A switch's steel cover is clipped on over plastic, and this piece must connect it to the earthed support plate whenever it is in place. It is riveted to the plate's front over a 2.5 mm spigot, from which distances are measured. The cover's back lies 1.08 mm in front of the plate. When the fixing screws are overtightened it can stand 1 mm further off, and contact must hold with 1 N or more. A screw head, 8 mm across, lies 25 mm away in the direction in which there is room to run. The cover comes off a few times in its life. The air is dry, and 100,000 a year are made.

Contact has to survive 1 mm of lost travel, which asks for a long, soft spring. I use phosphor-bronze strip, 0.38 mm thick and 5.5 mm wide, tin plated, with a tongue that starts 3 mm from the rivet and is 16 mm long. It ends at 19 mm, short of the screw head.

In place, the tongue rises 2.5° and its tip touches the cover. The die bends it 6° further, so the cover presses it down by 1.67 mm. At 2.0 N/mm that gives 3.4 N, and still 1.3 N when the cover stands 1 mm further off. The root sees about 410 MPa, so the strip must be spring hard.

The ends have 1 mm rounded corners. The foot is flat, with a 2.6 mm hole for the spigot.

The part in FreeCAD (millimetres):

```python
"""Earth strap."""

from math import asin, cos, degrees, radians, sin, tan

import FreeCAD as App
import Part
from FreeCAD import Vector

FRAME_T = 2.6
SUPPORT_T = 1.52
STRAP_T = 0.38
STRAP_W = 5.5
STRAP_FOOT = 3
STRAP_L = 16
STRAP_R = 1
SPIGOT_HOLE = 2.6
HEADROOM = FRAME_T - SUPPORT_T  # between support plate and cover
STRAP_RISE = degrees(asin((HEADROOM - STRAP_T) / STRAP_L))


def make_tongue(width, thickness, radius, root, bend, length, rise):
    """A strip that runs along y from its root and is bent up to its tip."""
    c, s = cos(radians(rise)), sin(radians(rise))
    setback = (radius + thickness) * tan(radians(rise) / 2)

    def point(y, z):
        return Vector(-width / 2, y, z)

    def on_slope(along, up):
        return point(bend + along * c - up * s, along * s + up * c)

    def mid_bend(r):
        half = radians(rise) / 2
        return point(bend - setback + r * sin(half), radius + thickness - r * cos(half))

    p1 = point(root, 0)
    p2 = point(bend - setback, 0)
    p3 = on_slope(setback, 0)
    p4 = on_slope(length, 0)
    p5 = on_slope(length, thickness)
    p6 = on_slope(setback, thickness)
    p7 = point(bend - setback, thickness)
    p8 = point(root, thickness)
    profile = Part.Wire([
        Part.LineSegment(p1, p2).toShape(),
        Part.Arc(p2, mid_bend(radius + thickness), p3).toShape(),
        Part.LineSegment(p3, p4).toShape(),
        Part.LineSegment(p4, p5).toShape(),
        Part.LineSegment(p5, p6).toShape(),
        Part.Arc(p6, mid_bend(radius), p7).toShape(),
        Part.LineSegment(p7, p8).toShape(),
        Part.LineSegment(p8, p1).toShape(),
    ])
    return Part.Face(profile).extrude(Vector(width, 0, 0))


strap = make_tongue(STRAP_W, STRAP_T, STRAP_R, -STRAP_W / 2, STRAP_FOOT, STRAP_L, STRAP_RISE)
# only the four corner edges are as long as the strap is thick
corners = [e for e in strap.Edges if abs(e.Length - STRAP_T) < 1e-4]
strap = strap.makeFillet(STRAP_R, corners)
strap = strap.cut(Part.makeCylinder(SPIGOT_HOLE / 2, 2 * HEADROOM, Vector(0, 0, -HEADROOM)))

result = strap
Part.show(result)
```
